- Job: hold a magnetic guide sensor across a cart, near each end and close over the floor, and let a fitter set its height.
- Behind it: an upright plate with two M6 threads, 160 apart, 125 mm above the floor.
- In front: the sensor, 200 wide, 50 high and 25 thick, 350 g. It has two plain M4 holes, 170 apart, at half its height.
- The sensor's underside must be adjustable from 30 to 50 above the floor. It reads the tape up to 60 away, and ramps change the gap by 15 each way.
- Damp, dusty floor; no load beyond the sensor's weight and vibration.
- Yearly need: 40.

Everything lies in parallel upright planes, so a flat plate does the job and no fold is needed. It is laser-cut from 5 mm aluminium EN AW-5754, 200 × 97.

I set the middle position at 40 mm, where a ramp moves the gap between 25 and 55, inside the 60 the sensor can read. Two upright slots, 6.6 wide with 20 mm between end centres, then give the 10 mm each way. Where the cart meets ramps, the fitter must stay at 45 or below: at 50 a crest would open the gap to 65, and the sensor would lose the tape. The slots also keep the sensor level if both screws are slid alike.

The sensor's holes are plain, so the plate carries the threads: two M4, 170 apart and 60 below the slots' middle. Its lower edge stays 10 mm above the sensor's underside, so the plate is never the lowest thing there. Tumbling takes off the laser's burr. The plate stays bare: this alloy stands the damp, and sliding screws would scrape paint off the slots.

I chose aluminium because the plate lies against the upper 40 mm of the sensor's back and ends 10 mm above its underside. S235 is magnetic: there it would bend the tape's field and could falsify the reading. Aluminium isn't, and 5 mm of it carries 350 g with ease. For the same reason I ask the cart's designer for stainless A2 in the two M4 × 30 screws, which pass right through the sensor.

CAD program (CadQuery, mm):

```python
"""Guide bracket. Its slots set the sensor 30 to 50 above the floor; at 40 it comes to 25 at the foot of a 2 degree ramp and to 55 at its crest, of a range of 60.
Drawn lying flat: y is the height above the floor at the middle setting, and z runs from the upright plate toward the sensor."""

import cadquery as cq

GUIDE_Z = 65
GUIDE_SIZE = (200, 50, 25)
GUIDE_BOLT_Z = 125
GUIDE_BOLT_PITCH = 160
GUIDE_SCREW_PITCH = 170
GUIDE_T = 5  # aluminium EN AW-5754: steel would bend the tape's field at the sensor
CLEAR = {3: 3.4, 4: 4.5, 5: 5.5, 6: 6.6, 8: 9, 10: 11, 12: 13.5, 16: 17.5, 20: 22}
GUIDE_BOLTS = [(side * GUIDE_BOLT_PITCH / 2, GUIDE_BOLT_Z) for side in (-1, 1)]

low, high = GUIDE_Z - 15, GUIDE_BOLT_Z + 22
bracket = (
    cq.Workplane("XY")
    .center(0, (low + high) / 2)
    .rect(GUIDE_SIZE[0], high - low)
    .extrude(GUIDE_T)
    .edges("|Z")
    .fillet(6)
    .faces(">Z")
    .workplane(origin=(0, 0, 0))
    .pushPoints(GUIDE_BOLTS)
    .slot2D(20 + CLEAR[6], CLEAR[6], 90)
    .cutThruAll()
    .pushPoints([(-GUIDE_SCREW_PITCH / 2, GUIDE_Z), (GUIDE_SCREW_PITCH / 2, GUIDE_Z)])
    .hole(4)
)

result = bracket
```
